- Holds the glazed upper case of an amusement machine above its base frame; four share the job, 2,400 a year.
- Foot: a 1.5 mm floor sheet, top face z = 0, at x = 222, y = 150 from the machine's centre. A 40 mm square tube runs under the sheet from x = 220 outward.
- Head: a flat steel bar, underside at z = 325, covering x 192 to 232 and y up to 170.
- A plastic skin is lowered over the finished frame. Its opening passes at x = 236, so nothing may stand beyond that.
- Load: about 300 N down, with 25 N front to back at the head when a player pushes the machine.
- Indoors, inside the closed base; both ends are shut off by the neighbours.

A straight strut between two flat faces needs only a square cut at each end, so it is sawn from stock tube, 325 mm long, and welded to the floor sheet and the bar.

The section is 20 x 30 mm with a 1.5 mm wall. The 30 mm side runs front to back, because that is how players push. As a cantilever, 25 N at 325 mm gives 8.1 N·m; with a section modulus of about 1,060 mm³, rounded corners included, that is 8 MPa. Strength is no concern, and the wall is chosen to match the sheet that it is welded to.

Across, 20 mm puts the outer face at x = 232, flush with the bar's edge and 4 mm inside the passing skin. About half of the foot then bears on the tube below.

Welding shuts both ends, so one 4 mm hole, 30 mm above the foot, vents the tube during welding and in the coating oven.

The model, in CadQuery:

```python
"""Leg. The origin is the middle of its foot, on the floor sheet; +y runs to the back of the machine."""

import cadquery as cq

SHEET = 1.5
PLINTH_Z = 32
TUBE = 40
TUBE_WALL = 1.5
TUBE_R = 3
VENT = 4
PLINTH_TOP = PLINTH_Z + TUBE
PAN_TOP = PLINTH_TOP + SHEET
LEG_W = 20
LEG_D = 30
LEG_VENT_Z = 30
BAR_T = 6
SHELL_TOP = 408
SHELL_WALL = 3.5
BAR_Z = SHELL_TOP - SHELL_WALL - BAR_T


leg = (
    cq.Workplane("XY")
    .box(LEG_W, LEG_D, BAR_Z - PAN_TOP, centered=(True, True, False))
    .edges("|Z")
    .fillet(TUBE_R)
    .faces("|Z")
    .shell(-TUBE_WALL)
)
vent = (
    cq.Workplane("XZ", origin=(0, LEG_D / 2, LEG_VENT_Z))
    .circle(VENT / 2)
    .extrude(6, both=True)
)

result = leg.cut(vent)
```
